- Job: ties a feed screw's fixed bearing to the lower end of a milling slide's column.
- Datum: the screw's axis; x across, z toward the back.
- Column end: 82 wide, from z -23 to 21. Tapped M6 channels at x ±34, z -5.5. Two 4 mm guide rods stand 2.5 proud at x ±35, z 3.5; their spacing varies by a few tenths.
- Slots for the tool bracket, x ±23.4 to ±38.2, below z -13.5, must stay open.
- Bearing housing: flange 31 across, tapped M3 at x ±12.5, z 0. It must shift 0.3 each way before it is tightened.
- Two nuts, 8 across flats, on the axis need a socket.
- An inner plate's end, x ±17 to ±30, z -11.5 to -9.5, needs backing near its outer corners; it pushes with up to 440 N.
- Thrust 155 N running, 440 N in a jam, either way.
- 500 a year, indoors.

The load bends the plate between the housing's screws and the M6 screws, 21.5 mm further out. I cut it from 5 mm S235. Its narrowest section is the 9 mm below the bore: 220 N x 21.5 mm / 37.5 mm3 = 126 MPa in a jam, about half of yield.

The rods locate it. The left one fits a reamed 4.03 mm hole; the right one has a slot, 5.2 x 4.2 mm, that takes up the varying spacing. Clearance holes of 3.6 mm let the housing float 0.3 mm each way.

A 16 mm opening round the axis passes the socket. It is open toward the back, which costs some stiffness.

The feet start at z -11.5, so they back the inner plate's end and stay 2 mm clear of the bracket's slots. Laser cutting suits the flat outline; only the locating hole and the housing's holes need a jig. Zinc keeps rust off.

CAD program (OpenSCAD, mm):

```openscad
// Bottom plate.

$fn = 96;

M3 = 3;
CLEAR_M6 = 6.6;
WIDTH = 82;
DEPTH = 44;
LEDGE_Z = 11.5;
PORT_X = 34;
PORT_Z = 17.5;
ROD_D = 4;
ROD_X = 35;
ROD_Z = 26.5;
AXIS_Z = 23;
FLANGE_HOLE_X = 12.5;
BEARING_D = 16;
BOTTOM_T = 5;
YOKE_R = 17;
YOKE_BLEND = 1.5;
ARM_BOTTOM = 15;
ARM_TOP = 28;
FOOT_X = 27;
FOOT_TOP = 32;
FOOT_R = 4;
HOUSING_FLOAT = 0.3;  // each way on its screws, which are tightened with the feed screw's drive nut run down toward this end, so that the drive nut centres the bearing
// the left rod locates each end plate; a slot on the right takes the section's tolerance
ROD_HOLE = ROD_D + 0.03;
ROD_SLOT_W = ROD_D + 0.2;
ROD_SLOT_L = ROD_D + 1.2;

// The rectangle between two corners.
module box_between(low, high) {
    translate(low) square(high - low);
}

// The right foot, with its outer corners rounded.
module foot() {
    hull() {
        box_between([FOOT_X, LEDGE_Z], [FOOT_X + FOOT_R, FOOT_TOP]);
        for (y = [LEDGE_Z + FOOT_R, FOOT_TOP - FOOT_R])
            translate([WIDTH / 2 - FOOT_R, y]) circle(FOOT_R);
    }
}

// Rounds the inner corners, then the outer ones.
module blend(r) {
    offset(r = r) offset(delta = -r)
        offset(r = -r) offset(delta = r)
            children();
}

// The bottom plate's outline and plain holes. Its y is the brief's z plus 23:
// it starts at the column's front face, and the screw's axis lies at y 23.
// It leaves the T-slots open for their nuts.
module bottom_plate_outline() {
    difference() {
        blend(YOKE_BLEND) difference() {
            union() {
                difference() {
                    union() {
                        translate([0, AXIS_Z]) circle(YOKE_R);
                        box_between([-FOOT_X, ARM_BOTTOM], [FOOT_X, ARM_TOP]);
                    }
                    box_between([-FOOT_X, ARM_TOP], [FOOT_X, DEPTH]);
                }
                foot();
                mirror([1, 0]) foot();
            }
            // a socket reaches the nuts
            hull()
                for (y = [AXIS_Z, AXIS_Z + BEARING_D])
                    translate([0, y]) circle(d = BEARING_D);
        }
        for (side = [-1, 1])
            translate([side * PORT_X, PORT_Z]) circle(d = CLEAR_M6);
        hull()
            for (side = [-1, 1])
                translate([ROD_X + side * (ROD_SLOT_L - ROD_SLOT_W) / 2, ROD_Z])
                    circle(d = ROD_SLOT_W);
    }
}

linear_extrude(BOTTOM_T)
    difference() {
        bottom_plate_outline();
        translate([-ROD_X, ROD_Z]) circle(d = ROD_HOLE);
        for (side = [-1, 1])
            translate([side * FLANGE_HOLE_X, AXIS_Z]) circle(M3 / 2 + HOUSING_FLOAT);
    }
```
